- Closes the bay for three AA cells in a toy spider's domed back. It opens only with a tool, and the screw must stay with it.
- Datum: x from the centre line, y rearward, z up from the floor.
- Dome: crest z 96 at y 84; at z 22 it spans y 22.5 to 154 and x ±55.4.
- Recess: 1.8 mm under the skin. It runs about 0.3 mm outside this half outline, and 0.6 mm more behind y 117 (x, y): 6.6, 49.6; 12.4, 43; 20.3, 42.4; 26, 48.6; 29.8, 56.5; 30.2, 75; 30.2, 98; 29.5, 117; 26, 129; 19.8, 134; 12, 134; 10, 132.
- Front cup at y 48: 8.1 mm wide, floor z 81.5, back leaning 17°. M2.5 thread from z 78.3 down.
- Screw: 8 mm long, 4.5 mm head, 1.9 mm neck.
- Rear windows at x ±17: 5.2 mm wide, slanting back under the shell from z 70.5 to y 137 at z 64.5.
- Bay, open through the recess floor: x ±23, y 60 to 117.
- Cell tops: z 80.2.
- Load: 70 N down at y 84.
- 100,000 a year.

The cover hooks in at the rear and is screwed at the front, so one screw is enough. Moulded ABS gives the domed skin, hooks and lug in one piece.

Two toes, 4.4 mm wide and 1.8 mm thick, slant back under the shell. At the front a 7.6 mm lug enters the cup. Its foot is tapered so that it slides down the leaning back as the cover swings shut. The rear edge of the middle row is bevelled 20° from below, or it would catch the recess on that swing.

The lug's hole is 2.1 mm: free around the 1.9 mm neck, too small for the M2.5 thread to fall through. The screw is turned through it once and stays.

The underside follows the dome 1.7 mm under its skin, 0.1 mm above the recess floor, so a leaning hand is carried on the ledges beside the bay. The side wings stand 0.7 mm proud, which makes them 2.4 mm thick. Two cross ribs stop about 0.45 mm above the cells and keep them down.

The model, in FreeCAD:

```python
"""Battery cover."""

import math
import FreeCAD as App
import Part
from FreeCAD import Vector

DRAFT = 1  # degrees, on walls
FINE = 0.7  # degrees, on ribs, bosses and in bores
PLAY = 0.2  # on the diameter of a moulded running fit
BLEND = 0.8  # on the edges of the wings
ABDOMEN = (84, 22.5, 154, 55.4, 96, 2.26)
EQUATOR = 22  # height at which the domes are widest
COVER_EDGE = [[(6.6, 49.6)], [(12.4, 43)], [(20.3, 42.4), (26, 48.6), (29.8, 56.5)], [(30.2, 75), (30.2, 98), (29.5, 117), (26, 129), (19.8, 134)], [(12, 134)], [(10, 132)]]
COVER_SEAT, COVER_PROUD = -1.8, 0.7  # from the abdomen's skin
BAND_X = 13  # half width of the row of chevron plates
CHEVRON_Y = (41, 61, 78, 95, 112, 135)
CHEVRON_X, CHEVRON_SWEEP = 7, 7
CHEVRON_RISE = (0.1, 1.9)  # at a plate's front and rear
KEY_W, KEY_L = 5.6, 6  # the small ramp behind each plate
LUG_Y, LUG_D, LUG_Z = 48, 7.6, (81.5, 86.2)
TAB_X, TAB_W, TAB_Y, TAB_T, TAB_Z, TAB_TOE = 17, 4.4, 134, 1.8, (64.5, 70.5), 2.8
HEEL_Y, HEEL_LEAN = 130.6, 20  # the last plate's rear edge is bevelled from below, so that it can't hook on the recess' rim
LUG_LEAD = (0.6, 2)
LUG_SEAT_Z = LUG_Z[0] + 1.4
CAPTIVE_NECK = 1.9
CAPTIVE_HEAD = (4.5, 1.7)
CELL_D = 14.3
CELL_Z = 73
UPRIGHT = App.Rotation()
ACROSS = App.Rotation(Vector(1, 1, 1), 120)  # outlines in (y, z), pulled along x


def rise(angle):
    return math.tan(math.radians(angle))


def inset(runs, by):
    """The same outline, further in. An outline is a list of runs: a corner, or the points of a curve."""
    points = [Vector(x, y, 0) for run in runs for x, y in run]
    turn = math.copysign(1, sum(a.cross(b).z for a, b in zip(points, points[1:] + points[:1])))
    moved = []
    for before, p, after in zip(points[-1:] + points, points, points[1:] + points[:1]):
        a, b = (Vector(-v.y, v.x, 0).normalize() * turn for v in (p - before, after - p))
        q = p + (a + b) * (by / (1 + a.dot(b)))
        moved.append((q.x, q.y))
    moved = iter(moved)
    return [[next(moved) for _ in run] for run in runs]


def closed(runs):
    edges = []
    for run, following in zip(runs, runs[1:] + runs[:1]):
        if len(run) > 1:
            curve = Part.BSplineCurve()
            curve.interpolate(run)
            edges.append(curve.toShape())
        if (run[-1] - following[0]).Length > 1e-6:
            edges.append(Part.LineSegment(run[-1], following[0]).toShape())
    return Part.Wire(edges)


def loft(wires, ruled=False):
    return Part.makeLoft(wires, True, ruled, False, 8)


def layered(runs, levels, on=UPRIGHT):
    """A solid through one outline at several levels (height, inset)."""
    return loft([closed([[on.multVec(Vector(x, y, high)) for x, y in run] for run in inset(runs, by)]) for high, by in levels], True)


def drafted(runs, start, end, draft=DRAFT, on=UPRIGHT):
    """An outline pulled from start to end, and narrower there by its draft."""
    return layered(runs, ((start, 0), (end, abs(end - start) * rise(draft))), on)


def corners(*points):
    return [[p] for p in points]


def oblong(x0, x1, y0, y1):
    return corners((x0, y0), (x1, y0), (x1, y1), (x0, y1))


def mirrored(runs):
    return [[(-x, y) for x, y in run[::-1]] for run in runs[::-1]]


def both_halves(runs):
    return runs + [run for run in mirrored(runs) if run[0][0]]


def both_sides(solid):
    return [solid, solid.mirror(Vector(0, 0, 0), Vector(1, 0, 0))]


def girth(z, grow=0):
    """The dome's ellipse at height z: its middle y, half length and half width."""
    top_y, front, rear, half, height, full = ABDOMEN
    part = (1 - abs((z - EQUATOR) / (height + grow - EQUATOR)) ** full) ** (1 / full)
    return top_y + ((front + rear) / 2 - top_y) * part, ((rear - front) / 2 + grow) * part, (half + grow) * part


def ellipse(z, y, long, half):
    return Part.Wire([Part.Ellipse(Vector(0, y - long, z), Vector(half, y, z), Vector(0, y, z)).toShape()])


def dome(grow=0):
    """The abdomen as a solid, grown or shrunk all over."""
    height, full = ABDOMEN[4:]
    slopes = [math.radians(a) for a in range(-12, 88, 9)]
    levels = [EQUATOR + (height + grow - EQUATOR) * math.sin(a) / (abs(math.sin(a)) ** full + math.cos(a) ** full) ** (1 / full) for a in slopes]
    return loft([ellipse(z, *girth(z, grow)) for z in levels])


def dome_height(x, y, grow=0):
    low, high = EQUATOR, ABDOMEN[4] + grow
    while high - low > 1e-4:
        z = (low + high) / 2
        middle, long, half = girth(z, grow)
        low, high = (z, high) if (x / half) ** 2 + ((y - middle) / long) ** 2 < 1 else (low, z)
    return low


def cover_plan(grow, draft=DRAFT):
    """The cover's outline as a prism that narrows upward, or widens if the draft is negative."""
    return drafted(inset(both_halves(COVER_EDGE), -grow), 66, 102, draft)


def toes():
    """They hang from the cover's rear edge and slant back under the shell."""
    (low, knee), back = TAB_Z, TAB_Y - 0.05
    front = back - TAB_T
    side_view = corners((front - 0.1, knee + 6), (front, knee - 0.5), (front + TAB_TOE, low), (back + TAB_TOE, low), (back, knee), (back - 0.1, knee + 6))
    return both_sides(drafted(side_view, TAB_X - TAB_W / 2, TAB_X + TAB_W / 2, 0, ACROSS))


def chevron(front, rear):
    """One plate of the cover's middle row: it rises toward its rear edge, and its flanks slope down to the wings."""
    sections, start = [], front - CHEVRON_SWEEP - 1
    for part in (0, 1 / 3, 2 / 3, 1):
        y = start + (rear + 0.5 - start) * part
        lift = CHEVRON_RISE[0] + (CHEVRON_RISE[1] - CHEVRON_RISE[0]) * max(y - front, -2) / (rear - front)
        top, edge = dome_height(0, y) + lift, dome_height(BAND_X + 1, y) + 0.4 * lift - 0.7
        outline = both_halves(corners((BAND_X + 1, 60), (BAND_X + 1, edge), (CHEVRON_X, top - 0.25)))
        sections.append(closed([[Vector(x, y, z) for x, z in run] for run in outline]))
    edge = lambda y: [(CHEVRON_X, y), (BAND_X + 0.6, y - CHEVRON_SWEEP)]
    plan = both_halves(corners(*edge(front - 0.8), *edge(rear)[::-1]))
    return loft(sections).common(layered(plan, ((65, -0.2), (100, 0.2))))


def key(y):
    """A ramp from one plate's rear edge down into the next plate."""
    top, foot = dome_height(0, y) + CHEVRON_RISE[1] - 0.45, dome_height(0, y + KEY_L) + 0.2
    ramp = corners((y - 1, top - 0.6), (y - 0.3, top), (y + KEY_L, foot), (y + KEY_L, 70), (y - 1, 70))
    plan = oblong(-KEY_W / 2, KEY_W / 2, y - 3, y + KEY_L + 2)
    return drafted(ramp, -KEY_W, KEY_W, 0, ACROSS).common(drafted(plan, foot - 4, top + 3, 3))


def heel_bevel():
    z, slope = dome_height(0, HEEL_Y, COVER_SEAT + 0.1), rise(HEEL_LEAN)
    wedge = corners((HEEL_Y - 5 * slope, z - 5), (TAB_Y, z - 5), (TAB_Y, z + 5), (HEEL_Y + 5 * slope, z + 5))
    return drafted(wedge, 0.7 - BAND_X, BAND_X - 0.7, 0, ACROSS)


plates = [chevron(front, rear) for front, rear in zip(CHEVRON_Y, CHEVRON_Y[1:])]
plates += [key(y) for y in CHEVRON_Y[1:-1]]
cover = plates[0]
for plate in plates[1:]:
    cover = cover.fuse(plate)
cover = cover.common(cover_plan(-0.1, 0.5))

groove_floor = dome(-0.4)
for seam in both_sides(drafted(oblong(BAND_X - 1, BAND_X + 3, 30, 145), 62, 102, -0.5)):  # between the plates and the wings
    cover = cover.cut(seam.cut(groove_floor))

wing = dome(COVER_PROUD).common(drafted(oblong(BAND_X - 0.5, 40, 30, 145), 58, 102)).common(cover_plan(-0.05, 0.5)).Solids[0]
skin = max(wing.Faces, key=lambda f: f.CenterOfMass.z)
for side in both_sides(wing.makeFillet(BLEND, skin.Edges)):
    cover = cover.fuse(side)
cover = cover.cut(dome(COVER_SEAT + 0.1)).cut(heel_bevel())

r, (low, high), (narrower, waist) = LUG_D / 2, LUG_Z, LUG_LEAD
lug = Part.makeCone(r - narrower, r + 0.05, waist, Vector(0, LUG_Y, low))
lug = lug.fuse(Part.makeCone(r + 0.05, r, high - low - waist, Vector(0, LUG_Y, low + waist)))
cover = cover.fuse(lug)

head_r, head_l = (CAPTIVE_HEAD[0] + 0.3) / 2, 95 - LUG_SEAT_Z
cover = cover.cut(Part.makeCone(head_r, head_r + head_l * rise(FINE), head_l, Vector(0, LUG_Y, LUG_SEAT_Z)))
cover = cover.cut(Part.makeCylinder((CAPTIVE_NECK + PLAY) / 2, LUG_SEAT_Z + 1 - (low - 1), Vector(0, LUG_Y, low - 1)))

# Ribs that keep the cells down, and toes that hook under the shell
ribs = [drafted(oblong(-20, 20, y - 0.5, y + 0.5), CELL_Z + CELL_D / 2 + 0.45, 98, -0.5) for y in (72, 102)]
inside = dome(COVER_SEAT + 0.6)
for solid in ribs + toes():
    cover = cover.fuse(inside.common(solid))

result = cover.removeSplitter()
Part.show(result)
```
